A slide-in battery, 150 mm wide, 170 long, 48 high and 1.8 kg, with its edges rounded to 3 mm, must find its connector blind inside a rover, and stay put if the rover is tipped over. Zero is the top of two supporting beams, midway between them and at the middle of the seated pack's length; y is the direction of insertion. The beams leave x = ±84 mm open and hold M4 nuts at x = ±96, y = -117 and 66.

The pack enters through a port 160 mm wide, from 1 to 53 mm high, in a wall at y = -154. The port's hatch, once screwed on, presses the pack home by its handle, through foam pads. The panel connector has a 6 mm flange that fills the space between its panel and the pack's far end. Its 24 x 12 mm body sits 20 mm above the pack's underside, between two M3 screws 34 mm apart. Its nose reaches 12 mm into the pack and tapers by 2 mm a side at the tip. Two M5 cable clips are also wanted behind it, at x = ±36, 34 mm high. Forty a year, in a dusty but closed space.

One 3 mm 5052 blank, laser-cut and bent, can be floor, guides and connector wall together, so their relative positions don't depend on assembly. Four ears reach out to the beams' nuts.

The side guides leave the pack 1 mm on each side, close enough for the connector's tapered nose to take over. That is too tight to hit by hand through a port, so the guides' mouths flare at 20 degrees and gather about 8 mm a side. At the front the floor ends in a tongue that slopes down 15 degrees. Its tip lies below the port's sill, so the pack rides up and doesn't catch.

Lips turned in over the guides, 1 mm above the pack, hold its 18 N when the rover is tipped. They start 40 mm behind the guides' front. Nothing in the cradle keeps the pack from sliding back out through the port; the hatch does that.

The back wall stands 91 mm from the pack's middle, which is half its length plus the connector's flange. It carries the connector in a cut-out and two pressed M5 studs for the clips.

The model, in FreeCAD:

```python
"""Battery cradle. z = 0 is the face that the battery lies on, 3 mm above the beams' tops; it slides in along +y.
CROSS_Z, CRADLE_Z and CLIP_Z are heights from the ground."""

import math
import FreeCAD as App
import Part
from FreeCAD import Vector

THICK, THICK_R = 3, 4  # the sheet and its inside bend radius
CLEAR = {2.5: 2.9, 3: 3.4, 4: 4.5, 5: 5.5}  # clearance holes
SILL = (100, 151)  # the second is the height of the beams' tops from the ground, not the port's sill
CROSS_Z = SILL[1]
BATTERY = (150, 170, 48)  # 6S4P of 21700 cells
CRADLE_Z = CROSS_Z + THICK
PACK_PLAY = 1  # to each guide and lip
GUIDE_Y, GUIDE_H, LIP_Y, LIP_W = (-80, 45), 41, -40, 15
FLARE_L, FLARE_ANGLE, FLARE_Z = 22, 20, 8  # the guides' mouths gather 8 a side
RAMP_Y, RAMP_L, RAMP_ANGLE = -129, 16, 15  # the tongue's tip lies below the port's sill
EAR_X, EAR_YS, EAR_W, EAR_END = 96, (-117, 66), 18, 8
BACK_W, BACK_H = 112, 56
DOCK = (24, 12)
DOCK_T = 6
DOCK_PITCH = 34
DOCK_Z = 20
BACK_Y = BATTERY[1] / 2 + DOCK_T
CLIP_X = 36
CLIP_Z = 185
SIDES = (1, -1)


def mirrored(points):
    """A half outline at x > 0, continued back along x < 0."""
    return [*points, *[(-x, y) for x, y in reversed(points)]]


def rounded_box(size, corner, radius, axis):
    """A box whose edges along the axis are rounded."""
    box = Part.makeBox(*size, corner)
    return box.makeFillet(radius, [e for e in box.Edges if abs(e.tangentAt(e.FirstParameter).dot(axis)) > 0.99])


def bent_section(points, thickness, radius):
    """The section of a bent sheet whose mid-plane runs through the points."""
    half, middle = thickness / 2, radius + thickness / 2
    normal = (points[1] - points[0]).cross(points[2] - points[1]).normalize()

    def shift(start, end):
        return normal.cross((end - start).normalize()) * half

    edges = []
    at = points[0] - shift(points[0], points[1])
    # up one face of the sheet and back down the other
    for path in (points, points[::-1]):
        begin = path[0] + shift(path[0], path[1])
        edges.append(Part.makeLine(at, begin))
        at = begin
        for a, b, c in zip(path, path[1:], path[2:]):
            u, v = (b - a).normalize(), (c - b).normalize()
            reach = middle * math.tan(u.getAngle(v) / 2)
            inward = (v - u).normalize()
            centre = b + inward * math.hypot(middle, reach)
            r = middle - half if u.cross(v).dot(normal) > 0 else middle + half
            arc_start = centre + (b - u * reach - centre) * (r / middle)
            arc_end = centre + (b + v * reach - centre) * (r / middle)
            edges.append(Part.makeLine(at, arc_start))
            edges.append(Part.Arc(arc_start, centre - inward * r, arc_end).toShape())
            at = arc_end
        end = path[-1] + shift(path[-2], path[-1])
        edges.append(Part.makeLine(at, end))
        at = end
    return Part.Face(Part.Wire(edges))


bend, floor_z = THICK / 2 + THICK_R, -THICK / 2
guide, lip, back = BATTERY[0] / 2 + PACK_PLAY + THICK / 2, BATTERY[2] + PACK_PLAY + THICK / 2, BACK_Y + THICK / 2
side, flare, ramp = guide - bend, math.radians(FLARE_ANGLE), math.radians(RAMP_ANGLE)

floor = Part.makeBox(2 * (side - 1), back - bend - 2 - (RAMP_Y + 2), THICK, Vector(1 - side, RAMP_Y + 2, -THICK))
parts = []
for y in EAR_YS:
    ear_size = (2 * (EAR_X + EAR_END), EAR_W, THICK)
    parts.append(rounded_box(ear_size, Vector(-EAR_X - EAR_END, y - EAR_W / 2, -THICK), 6, Vector(0, 0, 1)))

tongue = [(RAMP_Y + 4, floor_z), (RAMP_Y, floor_z), (RAMP_Y - RAMP_L * math.cos(ramp), floor_z - RAMP_L * math.sin(ramp))]
tongue = bent_section([Vector(1 - side, y, z) for y, z in tongue], THICK, THICK_R)
parts.append(tongue.extrude(Vector(2 * (side - 1), 0, 0)))

guides = mirrored([(guide, GUIDE_H), (guide, floor_z)])
guides = bent_section([Vector(x, GUIDE_Y[0], z) for x, z in guides], THICK, THICK_R)
parts.append(guides.extrude(Vector(0, GUIDE_Y[1] - GUIDE_Y[0], 0)))

for s in SIDES:
    hook = [(s * guide, GUIDE_H - 1), (s * guide, lip), (s * (guide - LIP_W), lip)]
    hook = bent_section([Vector(x, LIP_Y, z) for x, z in hook], THICK, THICK_R)
    parts.append(hook.extrude(Vector(0, GUIDE_Y[1] - LIP_Y, 0)))
    knee = GUIDE_Y[0] - THICK
    mouth = [(s * guide, GUIDE_Y[0] + 1), (s * guide, knee), (s * (guide + FLARE_L * math.sin(flare)), knee - FLARE_L * math.cos(flare))]
    mouth = bent_section([Vector(x, y, FLARE_Z) for x, y in mouth], THICK, THICK_R)
    parts.append(mouth.extrude(Vector(0, 0, GUIDE_H - FLARE_Z)))

wall = [(back - 2 * bend, floor_z), (back, floor_z), (back, BACK_H)]
wall = bent_section([Vector(-BACK_W / 2, y, z) for y, z in wall], THICK, THICK_R)
wall = wall.extrude(Vector(BACK_W, 0, 0))
top_corners = [e for e in wall.Edges if e.CenterOfMass.z > BACK_H - 0.01 and abs(e.CenterOfMass.x) > BACK_W / 2 - 0.01]
parts.append(wall.makeFillet(5, top_corners))

cradle = floor.multiFuse(parts).removeSplitter()

holes = []
for x, y in mirrored([(EAR_X, y) for y in EAR_YS]):
    holes.append(Part.makeCylinder(CLEAR[4] / 2, THICK, Vector(x, y, -THICK)))
for x, z in mirrored([(CLIP_X, CLIP_Z - CRADLE_Z)]):
    holes.append(Part.makeCylinder(2.5, THICK, Vector(x, BACK_Y, z), Vector(0, 1, 0)))  # M5 studs for the harness clips
dock_w, dock_h = [v + 0.6 for v in DOCK]
holes.append(rounded_box((dock_w, THICK, dock_h), Vector(-dock_w / 2, BACK_Y, DOCK_Z - dock_h / 2), 2, Vector(0, 1, 0)))
for s in SIDES:
    holes.append(Part.makeCylinder(CLEAR[3] / 2, THICK, Vector(s * DOCK_PITCH / 2, BACK_Y, DOCK_Z), Vector(0, 1, 0)))

result = cradle.cut(holes).removeSplitter()
Part.show(result)
```
